This part ends each arm of a six-rotor survey aircraft. It carries the motor and houses its speed controller.

Datum: the crossing of the arm tube's axis (x, outward) and the motor's axis (z, up).
- Tube: 22 mm outside, 20 mm inside, ending at x = -28, with a 3.3 mm hole in its top at x = -34. It must not turn or slide, and must come off again.
- Motor: 45 mm across, seated at z = 13. Four M3 threads, 4.5 mm deep, on a 25 mm circle at 45 degrees to x. A 7 mm shaft clip stands below the seat; 8 mm vents lie at x = ±15, and the leads leave by the outer one.
- Cover: flat, at z = -11.5, with M2.5 screws at (0, ±21.5) and (30.5, 0). The controller on it takes 30 x 20 x 10 mm.
- Loads: 27 N thrust, 0.75 N m torque, 60 N from a hand.
- Dry outdoor use; 300 a year.

The pod is a hollow box under the motor with a clamp behind it, milled in one piece from 6061 so that the motor's seat and the tube's bore stay parallel to each other.

The roof is 3.8 mm thick. An M3 x 8 screw from below then has 4.2 mm in the motor's 4.5 mm thread. A 10 mm hole clears the shaft clip, and two 8 mm holes match the vents, one of them for the leads.

Below the roof, 20.7 mm of height holds the 10 mm controller and leaves room to loop the motor leads. The walls are 1.6 mm, with three bosses of 3.3 mm radius for the cover's threads. The outline is a 25 mm radius round the motor, drawn out to a smaller nose for the third screw.

The tube sits 38 mm deep against a shoulder, which leaves an 18 mm way for wires. A 2 mm slit and two M3 screws grip it. A third M3 screw, from a flat pad on top, enters the tube's hole and stops it turning.

The part in CadQuery (millimetres):

```python
"""Motor pod. Carries the motor, houses its controller and clamps on the tube."""

import math
import cadquery as cq

PITCH = {2: 0.4, 2.5: 0.45, 3: 0.5, 4: 0.7, 5: 0.8}
CLEAR = {2: 2.4, 2.5: 2.9, 3: 3.4, 4: 4.5}
SLIT, LEAD_IN = 2, 0.5
ARM_D = 22
SLEEVE_D = 26
SEAT_PLAY = 0.1
WIRE_BORE = 18
PEG_AT = 6
SCREW_SEAT = 5
SCREW_BORE = 6.2
POD_R, POD_NOSE, POD_NECK, POD_END = 25, (19, 15), -28, -66
POD_TOP = SLEEVE_D / 2
POD_UNDER = -11.5
POD_ROOF = 3.8
POD_WALL = 1.6
POD_LUG_W, POD_LUG_Z, POD_LUG_END, POD_PAD_Z, POD_SLIT_END = 11, 18.5, -48, 15.5, -42
POD_SCREWS = [(-61.5, 14.5), (-52.5, 14.5)]
POD_COVER_HOLES, POD_BOSS_R = [(0, 21.5), (0, -21.5), (30.5, 0)], 3.3
SHAFT_HOLE = 10
MOTOR_PCD = 25
VENT_D = 8
VENT_R = 15


def belt(workplane, *wheels):
    """The outline of a belt led anticlockwise round (x, y, radius) wheels; radius 0 is a corner."""
    runs = []
    for (x0, y0, r0), (x1, y1, r1) in zip(wheels, wheels[1:] + wheels[:1]):
        out = math.atan2(y1 - y0, x1 - x0) - math.acos((r0 - r1) / math.hypot(x1 - x0, y1 - y0))
        nx, ny = math.cos(out), math.sin(out)
        runs.append(((x0 + nx * r0, y0 + ny * r0), (x1 + nx * r1, y1 + ny * r1)))
    path = workplane.moveTo(*runs[0][0])
    for (_, b), (c, _), wheel in zip(runs, runs[1:] + runs[:1], wheels[1:] + wheels[:1]):
        path = path.lineTo(*b)
        if wheel[2]:
            path = path.tangentArcPoint(c, relative=False)
    return path.close()


def tapped(body, places, size, depth):
    """Blind threads going up from the underside, drilled three pitches deeper."""
    return (
        body.copyWorkplane(cq.Workplane("XY", origin=(0, 0, POD_UNDER)))
        .pushPoints(places).circle(size / 2).cutBlind(depth)
        .pushPoints(places).circle((size - PITCH[size]) / 2).cutBlind(depth + 3 * PITCH[size])
    )


def clamp_holes(body, places):
    """M3 across a slit: counterbore and clearance on the +y side, thread on the other."""
    return (
        body.copyWorkplane(cq.Workplane("XZ", origin=(0, SCREW_SEAT, 0)))
        .pushPoints(places).circle(SCREW_BORE / 2).cutBlind(-SLEEVE_D / 2)
        .pushPoints(places).circle(CLEAR[3] / 2).cutBlind(SCREW_SEAT)
        .pushPoints(places).circle(3 / 2).cutBlind(SLEEVE_D)
    )


nose_x, nose_r = POD_NOSE
underside = cq.Workplane("XY", origin=(0, 0, POD_UNDER))
room_height = POD_TOP - POD_ROOF - POD_UNDER

# The controller's room, flowing round the cover's screw bosses
room = (
    belt(underside, (0, 0, POD_R - POD_WALL), (nose_x, 0, nose_r - POD_WALL))
    .extrude(room_height)
    .cut(
        cq.Workplane("XY", origin=(0, 0, POD_UNDER))
        .pushPoints(POD_COVER_HOLES).circle(POD_BOSS_R).extrude(room_height)
    )
    .edges("|Z")
    .filter(lambda e: any(abs(math.dist((e.Center().x, e.Center().y), p) - POD_BOSS_R) < 0.01 for p in POD_COVER_HOLES))
    .fillet(4.2)
)

# The sleeve on the tube, with its clamping lug
sleeve = belt(
    cq.Workplane("YZ", origin=(POD_END, 0, 0)),
    (0, 0, SLEEVE_D / 2 - 0.1),
    (POD_LUG_W / 2, POD_LUG_Z, 0),
    (-POD_LUG_W / 2, POD_LUG_Z, 0),
).extrude(POD_NECK - POD_END)

# The tube's seat with its lead-in, and the wires' way into the room
seat_r = (ARM_D + SEAT_PLAY) / 2
bore = (
    cq.Workplane("XY")
    .polyline([
        (POD_END, 0),
        (POD_END, seat_r + LEAD_IN),
        (POD_END + LEAD_IN, seat_r),
        (POD_NECK, seat_r),
        (POD_NECK, WIRE_BORE / 2),
        (-18, WIRE_BORE / 2),
        (-18, 0),
    ])
    .close()
    .revolve(360, (POD_END, 0), (POD_NECK, 0))
)

slit = (
    cq.Workplane("XY", origin=(POD_END, 0, 0))
    .slot2D(2 * (POD_SLIT_END - POD_END), SLIT)
    .extrude(POD_LUG_Z)
)

pod = (
    belt(
        cq.Workplane("XY", origin=(0, 0, POD_UNDER)),
        (POD_NECK, -SLEEVE_D / 2, 0),
        (0, 0, POD_R),
        (nose_x, 0, nose_r),
        (0, 0, POD_R),
        (POD_NECK, SLEEVE_D / 2, 0),
    )
    .extrude(POD_TOP - POD_UNDER)
    .union(sleeve)
    .cut(
        cq.Workplane("XY", origin=((POD_LUG_END + POD_NECK) / 2, 0, POD_PAD_Z))
        .box(POD_NECK - POD_LUG_END, SLEEVE_D, 10, centered=(True, True, False))
    )
    .cut(
        cq.Workplane("XY", origin=((POD_LUG_END + POD_SLIT_END + 2) / 2, 0, POD_TOP))
        .box(POD_SLIT_END + 2 - POD_LUG_END, SLEEVE_D, 10, centered=(True, True, False))
    )
    .cut(room)
    .cut(bore)
    .cut(slit)
)
pod = clamp_holes(pod, POD_SCREWS)
pod = (
    pod.copyWorkplane(cq.Workplane("XY", origin=(0, 0, POD_PAD_Z)))
    .pushPoints([(POD_NECK - PEG_AT, 0)]).hole(3, 6)
)
pod = (
    pod.copyWorkplane(cq.Workplane("XY", origin=(0, 0, POD_TOP)))
    .pushPoints([(0, 0)]).hole(SHAFT_HOLE, POD_ROOF)
    .polarArray(MOTOR_PCD / 2, 45, 360, 4).hole(CLEAR[3], POD_ROOF)
    .pushPoints([(-VENT_R, 0), (VENT_R, 0)]).hole(VENT_D, POD_ROOF)
)
pod = tapped(pod, POD_COVER_HOLES, 2.5, 6)

result = pod
```
